- One sheet of the armature core in a four-pole DC motor; 96,000 a year.
- The finished core is 40 mm long.
- Datum: shaft's line. The core is pressed on a knurled seat 14.08 mm across.
- It turns inside magnets whose faces form a 58 mm bore, at 3,000 rpm, so its flux alternates at 100 Hz.
- Flux: 0.65 mWb per pole; each magnet covers 72 degrees.
- Winding: 21 coils of 18 turns of 0.8 mm wire, two coil sides to a slot, with a 0.25 mm liner and a 0.5 mm wedge.
- An insulator at each end of the core has three 1.9 mm pegs on a 22 mm circle, 120 degrees apart, which line it up with the slots.
- The winding reaches about 130 °C.

Alternating flux calls for thin, insulated sheet: 0.5 mm M400-50A, phosphated after stamping. At 96,000 a year a progressive die pays.

The 57 mm disc leaves a 0.5 mm air gap. Its 21 teeth are parallel, 2.4 mm wide, so the flux density stays even along them. About 4.2 teeth face a magnet: 0.65 mWb over 4.2 x 2.4 x 40 mm is 1.6 T, close to what this steel carries well.

Between the teeth each slot widens outward from a round root. It has about 50 mm², of which 36 wires take 18. The 1.8 mm mouth lets the wire in, and the tooth tips beside it hold the wedge.

Three 2 mm holes take the pegs. They lie behind teeth, where the iron is deepest. The 14 mm bore gives 0.08 mm of grip on the knurl.

The model, in build123d:

```python
"""Lamination."""

import math
from build123d import *

STACK_SEAT = 14
ARMATURE_D = 57
SHEET_T = 0.5
SLOTS, TOOTH_W, SLOT_ROOT, SLOT_TOP, SLOT_MOUTH = 21, 2.4, 14.5, 27.2, 1.8
MOTOR_SLOT = (SLOTS, TOOTH_W, SLOT_ROOT, SLOT_TOP)
INDEX_D = 2
INDEX_CIRCLE = 22
INDEX_ANGLES = (60, 180, 300)


def polar(r, angle):
    return r * math.cos(math.radians(angle)), r * math.sin(math.radians(angle))


def circle_of(diameter, angles):
    return [polar(diameter / 2, a) for a in angles]


def axial_holes(circle, angles, diameter, z0, z1):
    with BuildSketch(Plane.XY.offset(min(z0, z1))) as sketch:
        with Locations(*circle_of(circle, angles)):
            Circle(diameter / 2)
    extrude(sketch.sketch, amount=abs(z1 - z0), mode=Mode.SUBTRACT)


def slot_flank(slot, inset=0):
    """A slot between parallel teeth, along x: the radius of its round root, where root and flank meet, and the flank's top."""
    count, tooth, root, top = slot
    half = 180 / count
    radius = polar(root, half)[1] - tooth / 2 - inset
    dx, dy = polar(radius, 90 + half)
    return radius, (root + dx, dy), (top, dy + (top - root - dx) * math.tan(math.radians(half)))


def slot_shape(slot, inset=0):
    radius, (x0, y0), (x1, y1) = slot_flank(slot, inset)
    with BuildSketch() as sketch:
        with BuildLine():
            Polyline((x0, -y0), (x1, -y1), (x1, y1), (x0, y0))
            ThreePointArc((x0, y0), (slot[2] - radius, 0), (x0, -y0))
        make_face()
    return sketch.sketch


def slotted_disc(diameter, bore, slot, mouth):
    one_slot = slot_shape(slot)
    with BuildSketch() as sketch:
        Circle(diameter / 2)
        Circle(bore / 2, mode=Mode.SUBTRACT)
        with PolarLocations(0, slot[0]):
            add(one_slot, mode=Mode.SUBTRACT)
        with PolarLocations(diameter / 2, slot[0]):
            Rectangle(diameter / 5, mouth, mode=Mode.SUBTRACT)
    return sketch.sketch


with BuildPart() as part:
    extrude(slotted_disc(ARMATURE_D, STACK_SEAT, MOTOR_SLOT, SLOT_MOUTH), amount=SHEET_T)
    axial_holes(INDEX_CIRCLE, INDEX_ANGLES, INDEX_D, 0, SHEET_T)

result = part.part
```
